This is the outer cover of a small vacuum gauge head, the surface that people hold and see. The body under it is bare 6061-T6 aluminium and has to stay clean for vacuum, so any colour belongs on your part.

Measure up from the lower face of the body's foot. The foot is 29.05 mm across and 4 mm high, with a small lead-in at its top. Above it the barrel is 27.4 mm, up to a shoulder at 50.5 mm. A cap 30.8 mm across sits on that shoulder and must touch the body, not the cover. A 2 mm dowel hole in the barrel at 46.75 mm should be hidden. The cover goes on from above. Neighbouring gauges limit it to 35 mm across. It is baked at 100 °C and must not work loose. Yearly need: 2,000.

Using the body's own alloy, 6061-T6, keeps the fit unchanged through the bake. The sleeve is turned and bored from tube, then painted outside with the bore masked.

A counterbore of 29 mm, 4 mm deep, presses onto the 29.05 mm foot. Even on a rigid foot the hoop stress is only 0.05 / 29 × 70,000 = 121 MPa, about half of yield. The rest of the bore is 27.5 mm and slides freely over the barrel, so only about the last 3.5 mm need force. The step between the two bores stops on top of the foot and sets the height.

The outside is 31 mm, just over the cap's 30.8. That leaves a 1 mm wall at the foot and 1.75 mm above. The length is 50.3 mm: it covers the dowel hole and ends 0.2 mm below the cap.

The part in OpenSCAD (millimetres):

```openscad
// Sleeve.

$fn = 96;

EDGE = 0.3;
MOULD_PLAY = 0.2;
NECK_TOP = 12.5;
BARREL_TOP = 63;
SLEEVE_D = 31;
SLEEVE_BORE = 27.5;
FOOT_D = 29;
FOOT_L = 4;
SLEEVE_L = BARREL_TOP - NECK_TOP - MOULD_PLAY;  // the cap seats on the body alone

rotate_extrude()
    polygon([
        [FOOT_D / 2, 0],
        [SLEEVE_D / 2 - EDGE, 0],
        [SLEEVE_D / 2, EDGE],
        [SLEEVE_D / 2, SLEEVE_L],
        [SLEEVE_BORE / 2, SLEEVE_L],
        [SLEEVE_BORE / 2, FOOT_L + EDGE],
        [SLEEVE_BORE / 2 + EDGE, FOOT_L],
        [FOOT_D / 2, FOOT_L]
    ]);
```
